This left outer wall of a laboratory refrigerator, 2,000 a year, backs onto 50 mm of foam above the machine bay and carries up to half the loaded 348 kg, 1.7 kN. Measured from floor, door-frame front and cabinet's left face, it stands on a base at 101.5 mm, over M6 threads 18 mm in and 150, 377.5 and 605 mm back, and encloses a deck at 380 mm and a top at 2,057 mm; a back panel 754 mm behind has 3.4 mm holes 12 mm in, 520, 1,000, 1,480 and 1,960 mm up. In front, the door's magnetic gasket needs steel from 20 to 41 mm in, a plastic strip tucks behind the last 10 mm, and M5 threads lie 10 mm in, 439, 465, 1,781 and 1,807 mm up; below the deck a steel pan with corner posts lines the wall, which stands in room air.

Half the loaded weight puts only 1,707 N / (754 x 0.76 mm) = 3.0 MPa into this wall, so 0.76 mm steel is strong enough. What so thin a sheet needs is support against buckling, and the foam gives it above the deck, the steel pan below.

The blank is laser cut, folded on a long brake and powder coated with the welded shell. Its front flange is 41 mm deep: it ends where the gasket's contact ends, and it covers the plastic strip's edge. Four 5.5 mm holes in it meet the M5 threads. A 22 mm flange at the rear takes the back panel, and a 30 mm foot takes the M6 bolts in 6.6 mm holes.

Front and rear flanges stop at the deck, because the pan's corner posts lie in the same planes below it. The upper edge has no flange, since the top fits inside the wall.

CAD program (OpenSCAD, mm):

```openscad
// Left side. The origin is on the floor, under the middle of the door frame's front;
// x points forward, and the cabinet's left face is at y = -381.

$fn = 96;

HALF = 381;
DEPTH = 755;
HEIGHT = 2057;
SKIN = 0.76;
PLATE = 1.52;
LAP = 22;
FOOT = 30;
FRAME = 340;
DECK = 380;  // roof of the machine bay
REAR = SKIN - DEPTH;  // face of the rear flanges
CASTOR_H = 80;
RAIL_H = 20;
BASE = CASTOR_H + RAIL_H;
FLOOR = BASE + PLATE;
DOOR_LOW = 430;
DOOR_TOP = 1816;
DOOR_MID = (DOOR_LOW + DOOR_TOP) / 2;
DOOR_H = DOOR_TOP - DOOR_LOW;
HINGE_GAP = 15;
HINGE_HOLES = [[371, 24], [371, 50]];  // distance from the cabinet's middle, and from the levels 15 mm below and above the door
RIVET_HOLE = 3.4;
BEND = 1;  // inner radius
RELIEF = BEND + SKIN + 0.5;
SIDES = [-1, 1];

FILLER_SCREWS = [for (way = SIDES, hole = HINGE_HOLES)
    [0, -hole[0], DOOR_MID + way * (DOOR_H / 2 + HINGE_GAP - hole[1])]];
BACK_RIVETS = [for (z = [520, 1000, 1480, 1960]) [-DEPTH, 12 - HALF, z]];
BASE_BOLTS = [for (x = [-150, -DEPTH / 2, 150 - DEPTH]) [x, 18 - HALF, FLOOR + SKIN + PLATE]];

module pierce(places, d, turn = [0, 0, 0], reach = 6) {
    for (p = places)
        translate(p) rotate(turn) cylinder(d = d, h = 2 * reach, center = true);
}

// Rectangle with the corner at the origin rounded
module rounded(length, flange, r) {
    hull() {
        translate([r, r]) circle(r);
        translate([length - 1, 0]) square([1, flange]);
        translate([0, flange - 1]) square([length, 1]);
    }
}

// Section of a sheet along x, with a flange up y at the origin
module fold(length, flange) {
    difference() {
        rounded(length, flange, BEND + SKIN);
        translate([SKIN, SKIN]) rounded(length, flange, BEND);
    }
}

module side() {
    difference() {
        union() {
            // under the deck, the bay frame's posts take the flanges' place
            translate([0, -HALF, DECK]) linear_extrude(HEIGHT - DECK) {
                mirror([1, 0]) fold(1 - REAR / 2, HALF - FRAME);
                translate([REAR, 0]) fold(1 - REAR / 2, LAP);
            }
            // skin with the foot flange
            translate([-RELIEF, -HALF, FLOOR]) rotate([0, -90, 0])
                linear_extrude(-REAR - 2 * RELIEF) fold(HEIGHT - FLOOR, FOOT);
        }
        pierce(FILLER_SCREWS, 5.5, [0, 90, 0]);
        pierce(BASE_BOLTS, 6.6);
        pierce(BACK_RIVETS, RIVET_HOLE, [0, 90, 0]);
    }
}

side();
```
